- Soft cover for a metal clamp finger, so that gripped glass of 5 to 50 mm touches nothing hard.
- The finger is a round bar, 5.8 mm in diameter. From its root it runs straight toward a knee 27 mm out, turns 30 degrees there on a 20 mm centre-line radius, and ends in a dome centred 19 mm beyond the knee.
- The first 3 mm at the root must stay free.
- Covered fingers pass one another with their axes 12.5 mm apart, so a cover must stay below 12 mm in outside diameter.
- Squeeze on one finger: up to 100 N. The glass weighs 0.5 kg and must not slip.
- It must stay on in daily use, yet go on by hand.
- Ware up to 80 °C; detergent and 70% ethanol.
- Yearly need: 90,000.

Hot glass and alcohol wiping point to silicone, which stays soft at 80 °C and has the friction to hold smooth glass.

The sleeve stays on by its own stretch. Its bore is 5.4 mm on a 5.8 mm finger, so it is stretched by 0.4 / 5.4 = 7%, and needs no glue.

The wall is 1.2 mm all round and over the domed tip, which makes the outside 7.8 mm as moulded. Silicone keeps its volume when stretched, so on the finger the outside grows to √(7.8² − 5.4² + 5.8²) = 8.1 mm. Two covered fingers passing with axes 12.5 mm apart then clear each other by 4.4 mm.

I mould the 30 degree bend into the sleeve. A straight tube forced round the knee would be stretched on the outside and bunched on the inside, where the glass bears. The open end starts 4 mm from the finger's root, and its outer edge is rounded by 0.6 mm.

It is moulded on a bent core. The closed tip and the bend would trap a hard plastic, but soft silicone strips off.

The model, in OpenSCAD:

```openscad
// Sleeve.

$fn = 192;

KNEE = 27;
KNEE_TURN = 30;
KNEE_R = 20;
TIP = 19;
SLEEVE_D = 7.8;
SLEEVE_BORE = 5.4;
SLEEVE_FROM = 4;
SLEEVE_ROUND = 0.6;

KNEE_SETBACK = KNEE_R * tan(KNEE_TURN / 2);  // from the knee's corner to the ends of its arc
eps = 0.01;

// A round bar along x, domed at its far end.
module round_ended(d, from, to) {
    rotate([0, 90, 0])
        rotate_extrude()
            polygon(concat(
                [[0, from], [d / 2, from]],
                [for (a = [0 : 3 : 90]) [d / 2 * cos(a), to + d / 2 * sin(a)]]
            ));
}

module finger(d, start) {
    translate([start, 0, 0])
        rotate([0, 90, 0])
            cylinder(d = d, h = KNEE - KNEE_SETBACK - start + eps);

    translate([KNEE - KNEE_SETBACK, KNEE_R, 0])
        rotate([0, 0, -90])
            rotate_extrude(angle = KNEE_TURN)
                translate([KNEE_R, 0])
                    circle(d = d);

    translate([KNEE, 0, 0])
        rotate([0, 0, KNEE_TURN])
            round_ended(d, KNEE_SETBACK - eps, TIP);
}

// Rounds the outer edge of a bar's flat end, which faces -x.
module end_rounding(d, r) {
    rotate([0, 90, 0])
        rotate_extrude()
            difference() {
                translate([d / 2 - r, -eps])
                    square([r + eps, r + eps]);
                translate([d / 2 - r, r])
                    circle(r);
            }
}

difference() {
    finger(SLEEVE_D, SLEEVE_FROM);
    finger(SLEEVE_BORE, 0);
    translate([SLEEVE_FROM, 0, 0])
        end_rounding(SLEEVE_D, SLEEVE_ROUND);
}
```
